We need the top half of the body for a 52 g indoor toy quadcopter, 200,000 a year. Seam with the lower shell: z = 0; nose to +y; rotor axes at x, y = ±32.5 mm.

- Lower shell's outline: a teardrop from y = -34 to 26, 25 wide, with diagonal arms 5.6 wide at the waist, ending 14 beyond the axes.
- Its screws, 1.4 mm: 5 long from above, 8 beyond each axis; from below at (0, 21.3) and (0, -26.5), tips at z = 2.2, with 3.2 mm sockets 0.8 deep round them.
- Motors to shut in: 8.5 mm cans, faces at z = 7.2, noses 3 across, each lifting 0.3 N.
- Guard: 10.32 mm collars gripping from z = 5.7 to 8.3.
- Lamps: two of 3 mm, 5.2 high, at (±8.4, 13.2), must show; one 11.7 beyond each axis, top at -0.1, needs holding down.
- Blades sweep above z = 10.6.

The shell has to cover, shut in and carry at once, so I give each motor a tower that does two jobs. Outside it is 10.4 mm across, 0.08 over the guard's collar, and flat on top at 8.3. Inside, an 8.7 mm bore clears the can, and the roof starts at 7.4, 0.2 above the motor's face. A 4.2 mm hole lets the nose and shaft through.

At this volume it is injection moulded in ABS, which takes paint well, with walls near 1 mm. The flanks lean and every hole runs along z, so the mould needs no slides.

Ear screws sit in wells with their seats at 2.1, which leaves 5 - 2.1 = 2.9 mm of screw in the lower shell. The two body bosses end in 0.8 mm spigots that enter the lower shell's sockets and line the halves up. The crown stops at 10.2, below blade level. Nose windows show two lamps; solid ear tips hold the others.

The part in build123d (millimetres):

```python
"""Upper shell."""

import functools
import math
from bisect import bisect
from itertools import accumulate
from build123d import *

ROTOR = 32.5  # each rotor axis from the centre, in x and in y
WALL = 1.0
DRAFT = 1
CORNERS = {"front left": (-1, 1), "front right": (1, 1), "rear right": (1, -1), "rear left": (-1, -1)}
CANOPY = [  # along y, tail to nose
    (-34.0, 0.4, 0.8, 0.70, 0, 0.6), (-33.4, 2.1, 2.4, 0.70, 0, 1.5), (-32, 3.7, 3.9, 0.70, 0, 2.2), (-29, 5.7, 5.7, 0.68, 0, 3.0),
    (-24, 8.1, 7.5, 0.66, 0, 3.8), (-17, 10.9, 9.0, 0.64, 0, 4.4), (-9, 12.2, 9.9, 0.66, 0, 4.6), (0, 12.6, 10.2, 0.68, 0, 4.6),
    (8, 12.6, 9.7, 0.68, 0.04, 4.6), (14, 12.2, 8.5, 0.68, 0.16, 4.5), (18, 10.9, 7.2, 0.68, 0.26, 4.3), (21, 8.4, 5.7, 0.68, 0.32, 4.0),
    (23.3, 5.5, 3.9, 0.68, 0.34, 3.0), (24.7, 2.3, 2.2, 0.60, 0.34, 1.8), (26.0, 0.4, 0.8, 0.60, 0.34, 0.6)]
ARM = [  # along the arm from the rotor axis, shoulder to ear
    (-34, 4.2, 4.8, 0.50, 0, 3.6), (-25, 3.7, 4.5, 0.40, 0, 3.4), (-20, 3.1, 4.1, 0.35, 0, 3.2), (-15, 2.8, 3.8, 0.35, 0, 3.1),
    (-10, 3.1, 3.8, 0.40, 0, 3.2), (-6, 4.4, 4.0, 0.50, 0, 3.6), (-3, 5.9, 4.1, 0.65, 0, 4.0), (0, 6.7, 4.1, 0.75, 0, 4.2),
    (4, 5.6, 3.8, 0.80, 0, 4.2), (8, 3.9, 3.3, 0.85, 0, 4.1), (12, 2.4, 2.9, 0.85, 0, 2.8), (13.5, 1.6, 2.3, 0.85, 0, 2.0),
    (14.2, 0.4, 0.9, 0.85, 0, 0.8)]
BELLY_FULLNESS = 0.75
FLANK_LEAN = 4
SHOULDER_X, SHOULDER_BEND = 11, 12  # the two arms of a side flow into each other along the canopy
VALLEY_R, TOWER_BLEND = 2.5, 1.2
OVERRUN = 1.0  # lofts run past the seam and are trimmed there
EYE = [(7.4, 11.9), (9.7, 11.6), (9.9, 13.6), (7.2, 15.0)]
EYE_LAMP = (8.4, 13.2)
MOTOR_D = 8.5
MOTOR_FACE = 7.2
TOWER_D, TOWER_TOP, TOWER_SEAT = 10.4, 8.3, 2.6
TOWER_HOLE, TOWER_BORE, TOWER_ROOF = 4.2, MOTOR_D + 0.2, MOTOR_FACE + 0.2
EAR_SCREW, EAR_SEAT = 8, 2.1
EAR_LAMP, EAR_TIP, EAR_HOLE, DIMPLE_D = 11.7, 10.4, 1.5, 2.4  # an ear is solid from EAR_TIP outward
PILOT_D = 1.1
CLEAR_D = 1.6
BOSS_D = 3.0
WELL_D = 3.1
WELL_BOSS_D = 4.7
BODY_SCREWS = [(0, 21.3), (0, -26.5)]
BODY_PILOTS = (4.2, 5.5)
SPIGOT = 0.8


def tan(degrees):
    return math.tan(math.radians(degrees))


def arm_place(corner, along=0, z=0):
    """A frame on an arm: x runs outward from the rotor axis."""
    sx, sy = corner
    return Location((sx * ROTOR, sy * ROTOR, z), (0, 0, math.degrees(math.atan2(sy, sx)))) * Pos(along, 0, 0)


def on_arms(along=0, z=0):
    return [arm_place(corner, along, z) for corner in CORNERS.values()]


def turned(*outline):
    """A solid of revolution about z from (radius, height) corners."""
    with BuildPart() as part:
        with BuildSketch(Plane.XZ):
            with BuildLine():
                Polyline(*outline, close=True)
            make_face()
        revolve(axis=Axis.Z)
    return part.part


def pin(d, root, tip, draft=DRAFT):
    """A round boss or core pin that is d across at its tip and widens toward its root."""
    return turned((0, root), (d / 2 + abs(tip - root) * tan(draft), root), (d / 2, tip), (0, tip))


def even(rows, count):
    """Rows at even steps, on curves through the given ones that never overshoot."""
    steps = [math.dist(a[:3], b[:3]) for a, b in zip(rows, rows[1:])]
    run = [0, *accumulate(steps)]
    rates = [[(v - u) / h for u, v in zip(a, b)] for a, b, h in zip(rows, rows[1:], steps)]
    slopes = [rates[0], *([2 * p * q / (p + q) if p * q > 0 else 0 for p, q in zip(a, b)] for a, b in zip(rates, rates[1:])), rates[-1]]
    out = []
    for i in range(count):
        s = run[-1] * i / (count - 1)
        k = min(bisect(run, s), len(steps)) - 1
        h, t = steps[k], (s - run[k]) / steps[k]
        out.append(tuple((1 + 2 * t) * (1 - t) ** 2 * a + t * (1 - t) ** 2 * h * p + t * t * (3 - 2 * t) * b + t * t * (t - 1) * h * q
                         for a, b, p, q in zip(rows[k], rows[k + 1], slopes[k], slopes[k + 1])))
    return out


def stations(rows, lower, wall, count):
    """The rows of the upper or the lower skin, or of the room one wall inside it."""
    rows = [(r[0], r[1], r[5], BELLY_FULLNESS, 0) if lower else r[:5] for r in rows]
    if wall:
        fine, rows = even(rows, 600), []
        for r in fine:
            near = [(q, math.sqrt(wall ** 2 - (q[0] - r[0]) ** 2)) for q in fine if abs(q[0] - r[0]) < wall]
            half, high = (min(q[i] - inset for q, inset in near) for i in (1, 2))
            if min(half, high) > 0.6 and fine[0][0] + wall < r[0] < fine[-1][0] - wall:
                rows.append((r[0], half, high - 1.4 * max(0.6 - r[3], 0), *r[3:]))  # deeper under a ridge, whose slopes keep their wall
        rows = rows[:-4:8] + rows[-1:]
    return even(rows, count)


def flank(half, high, full, crease):
    """Poles of one side of a section, from the seam up to the shoulder of its arch."""
    lean = tan(FLANK_LEAN)
    return [(half + lean * OVERRUN, -OVERRUN), (half, 0), (half - lean * high * 0.45, high * 0.45), (half * full, high * (0.6 + 0.4 * full) * (1 - crease / 2))]


def arch(plane, poles):
    spans = len(poles) - 3
    return Edge.make_bspline([plane.from_local_coords(p) for p in poles], [0] * 3 + list(range(spans + 1)) + [spans] * 3, 3)


BEND_START = SHOULDER_X - SHOULDER_BEND * tan(22.5)
ARM_RUN = BEND_START + SHOULDER_BEND * math.pi / 4 + (ROTOR - SHOULDER_X) * math.sqrt(2) - SHOULDER_BEND * tan(22.5)


def spine(run):
    """The plane across the right-hand arms, so far forward of the shoulder's middle."""
    way = math.copysign(1, run)
    turn = min(max((abs(run) - BEND_START) / SHOULDER_BEND, 0), math.pi / 4)
    straight = abs(run) - BEND_START - turn * SHOULDER_BEND
    sin, cos = math.sin(turn), math.cos(turn)
    origin = (SHOULDER_X + SHOULDER_BEND * (1 - cos) + straight * sin, way * (BEND_START + SHOULDER_BEND * sin + straight * cos), 0)
    return Plane(origin, x_dir=(cos, -way * sin, 0), z_dir=(-way * sin, -cos, 0))


def arms_loft(lower, wall):
    """Rear ear, rear arm, shoulder, front arm and front ear of the right side."""
    front = [(ARM_RUN + r[0], *r[1:]) for r in ARM]
    sections = []
    for run, half, high, full, crease in stations([(-r[0], *r[1:]) for r in front[::-1]] + front, lower, wall, 61):
        side = flank(half, high, full, crease)
        top = arch(spine(run), [*side, (0, (3 * high - side[-1][1]) / 2), *[(-x, z) for x, z in side[::-1]]])
        sections.append(Wire([top, Edge.make_line(top @ 1, top @ 0)]))
    return Solid.make_loft(sections)


def canopy_loft(lower, wall):
    """The teardrop body; its two sides meet in a crease on the nose."""
    sections = []
    for y, half, high, full, crease in stations(CANOPY, lower, wall, 41):
        side = [*flank(half, high, full, crease), (half / 4, high * (1 - crease / 3)), (0, high)]
        right, left = arch(Plane.XZ.offset(-y), side), arch(Plane.XZ.offset(-y), [(-x, z) for x, z in side[::-1]])
        sections.append(Wire([right, left, Edge.make_line(left @ 1, right @ 0)]))
    return Solid.make_loft(sections)


def fuselage(lower, wall):
    """Canopy and arms, blended in the valleys between them."""
    canopy, right = canopy_loft(lower, wall), arms_loft(lower, wall)
    left = right.mirror(Plane.YZ)
    with BuildPart() as part:
        add([canopy, right, left])
        if not wall:
            fillet([e for e in new_edges(canopy, right, left, combined=part.part) if e.center().Z > 0], VALLEY_R)
        if lower:
            mirror(about=Plane.XY, mode=Mode.REPLACE)
    return part.part


@functools.cache
def upper_skin():
    r, seat = TOWER_D / 2, TOWER_TOP - TOWER_SEAT
    with BuildPart() as part:
        add(fuselage(False, 0))
        with Locations(*on_arms()):
            add(turned((0, 0), (r + seat * tan(DRAFT), 0), (r, seat), (r, TOWER_TOP - 0.3), (r - 0.3, TOWER_TOP), (0, TOWER_TOP)))
        fillet([e for e in part.edges(Select.NEW) if e.geom_type == GeomType.BSPLINE], TOWER_BLEND)
    return part.part


@functools.cache
def upper_room():
    """The hollow under the upper skin, round its bosses"""
    bore = TOWER_BORE / 2
    with BuildPart() as part:
        add(fuselage(False, WALL))
        with Locations(*on_arms()):
            add(turned((0, 0), (bore + 0.4, 0), (bore + 0.35, 2.8), (bore + 0.05, 3.6), (bore, TOWER_ROOF), (0, TOWER_ROOF)))
        with Locations(*[(side * EYE_LAMP[0], EYE_LAMP[1]) for side in (-1, 1)]):
            add(turned((0, 0), (1.8, 0), (1.72, 4.1), (1.3, 4.95), (0.6, 5.4), (0, 5.4)))  # clears the dome of a 3 mm lamp
        with Locations(*on_arms(EAR_SCREW)):
            add(turned((0, 0), (BOSS_D / 2, 0), (BOSS_D / 2 + 0.05, 0.9), (WELL_BOSS_D / 2 - 0.2, 1.6), (WELL_BOSS_D / 2, 4), (0, 4)), mode=Mode.SUBTRACT)
        with Locations(*on_arms(EAR_TIP)):
            Box(5, 6, 4, align=(Align.MIN, Align.CENTER, Align.MIN), mode=Mode.SUBTRACT)  # the ear's tip holds the lamp down
        for place, depth in zip(BODY_SCREWS, BODY_PILOTS):
            with Locations(place):
                add(pin(BOSS_D, 9, -SPIGOT), mode=Mode.SUBTRACT)
                add(pin(PILOT_D - 0.1, -OVERRUN, depth, 0.6))  # cored up to the wall
    return part.part


@functools.cache
def upper_openings():
    with BuildPart() as part:
        with BuildSketch(Plane.XY.offset(2)) as eye:
            Polygon(*EYE, align=None)
            fillet(eye.vertices(), 0.5)
        extrude(amount=8, taper=-DRAFT)
        mirror(about=Plane.YZ)
        with Locations(*on_arms()):
            add(pin(TOWER_HOLE, TOWER_TOP + 1, TOWER_ROOF - 0.1))
        with Locations(*on_arms(EAR_SCREW)):
            add(pin(WELL_D, 5, EAR_SEAT))
            add(pin(CLEAR_D, 4, -0.5, 0.5))
        with Locations(*on_arms(EAR_LAMP)):
            add(turned((0, -0.2), (EAR_HOLE / 2, -0.2), (EAR_HOLE / 2 + 0.05, 2.0), (DIMPLE_D / 2, 2.6), (DIMPLE_D / 2 + 0.1, 4), (0, 4)))  # the lamp's back glows through it
    return part.part


def spigot():
    """The end of a body boss, which pilots in the lower shell"""
    return turned((PILOT_D / 2, 0), (PILOT_D / 2, -SPIGOT), (BOSS_D / 2 - 0.3, -SPIGOT), (BOSS_D / 2, 0.3 - SPIGOT), (BOSS_D / 2, 0))


with BuildPart() as part:
    add(upper_skin())
    split(bisect_by=Plane.XY, keep=Keep.TOP)
    add(upper_room(), mode=Mode.SUBTRACT)
    add(upper_openings(), mode=Mode.SUBTRACT)
    with Locations(*BODY_SCREWS):
        add(spigot())

result = part.part
```
